An oil heater's elements must unbolt downward from their vessel, and this is the fixed half of that joint. Datum: the vessel's lower end, on its axis.

The vessel is a stainless 304 tube, 76.1 x 2 mm. A drain boss starts 12 mm up its side. The removable plate below is 125 mm in diameter and 10 mm thick, and brings six M6 x 20 bolts on a 108 mm circle, pushed in from below. Between the two lies a graphite gasket, 101 x 91 x 1.5 mm, that needs 30 N/mm2 to seal.

Oil reaches 200 °C and 3 bar. Another pipe's lagging passes 87 mm from the axis, and this joint needs 20 mm of lagging of its own. Quantity: 400 a year.

Sealing, not pressure, loads this ring. The gasket's 1508 mm2 at 30 N/mm2 need 45 kN, or 7.5 kN from each bolt, while 3 bar add only about 2 kN in all.

I choose a ring of stainless 304, like the tube it is welded to, 10 mm thick. The bolts pull only 6 mm outside the gasket's middle, so the lever that bends it is short. At 125 mm across it matches the plate below and leaves 24.5 mm for lagging. The M6 holes are tapped right through; after plate and gasket, 8.5 mm of each bolt is in the thread.

The bore is 76.4 mm, a slip fit on the tube. A 1.5 mm bevel on its upper edge takes the weld. The ring is meant to sit with its face 4 mm below the tube's end, so its top stays 6 mm clear of the drain boss.

A blank is cut from plate by laser and turned all over, which gives the gasket a flat face.

The part in CadQuery (millimetres):

```python
"""Heater flange. z = 0 is its lower face, which lies 4 mm below the vessel's end."""

import cadquery as cq

HEATER_D = 76.1
FLANGE_D = 125
FLANGE_BORE = HEATER_D + 0.3
FLANGE_T = 10

result = (
    cq.Workplane("XY")
    .circle(FLANGE_D / 2)
    .circle(FLANGE_BORE / 2)
    .extrude(FLANGE_T)
    .faces(">Z")
    .edges(cq.selectors.RadiusNthSelector(0))
    .chamfer(1.5)  # bevel for the weld
    .copyWorkplane(cq.Workplane("XY"))
    .polarArray(108 / 2, 30, 360, 6)
    .circle(6 / 2)
    .cutThruAll()
)
```
